Four screwed ports on a drone's pump block need a seal each, so 1,200 a year.

At each port a stud M26 × 1.5 enters the block. Under the seal the stud has no thread but a plain neck of 23.9 mm diameter. The seal has to be pushed over the thread to get there. It is then squeezed between the block's flat face, which begins at the edge of the 26 mm hole and reaches 19 mm from the axis, and a flat shoulder of at least 38 mm diameter. The gap left when tight is 1.6 mm.

It must seal against both faces and round the neck, under slight suction as well as under the head of a full tank. The liquid is crop spray, often with oily solvents in it. Mechanics open these ports to clean them and use the seals again.

A flat ring is enough for such low pressure, and it can be cut from sheet on a steel-rule die. Solvents in the spray would swell EPDM or nitrile, so the rubber is FKM.

The sheet is 2 mm thick, so closing the gap to 1.6 mm squeezes it by 20%. That seals on faces as machined and still lets the ring recover when a port is opened.

The bore is 23.5 mm, 0.4 mm less than the neck, so the ring also hugs the stud and shuts the way along the thread. To get there it stretches by about 11% over the 26 mm thread, which the rubber takes without harm.

Outside it measures 35 mm. That leaves a sealing band 4.5 mm wide beyond the edge of the hole, and it stays inside both the block's face and the shoulder.

CAD program (FreeCAD, mm):

```python
"""Port gasket."""

import FreeCAD as App
import Part
from FreeCAD import Vector

GASKET_T = 2
OUTLET_THREAD = 26
PITCH = {OUTLET_THREAD: 1.5}


def make_ring(bore, outside, height):
    """A flat ring that stands on z = 0."""
    ring = Part.makeCylinder(outside / 2, height)
    return ring.cut(Part.makeCylinder(bore / 2, height))


STUD_ROOT = OUTLET_THREAD / 2 - 0.7 * PITCH[OUTLET_THREAD]


def make_port_gasket():
    return make_ring(2 * STUD_ROOT - 0.4, 35, GASKET_T)


result = make_port_gasket()
Part.show(result)
```
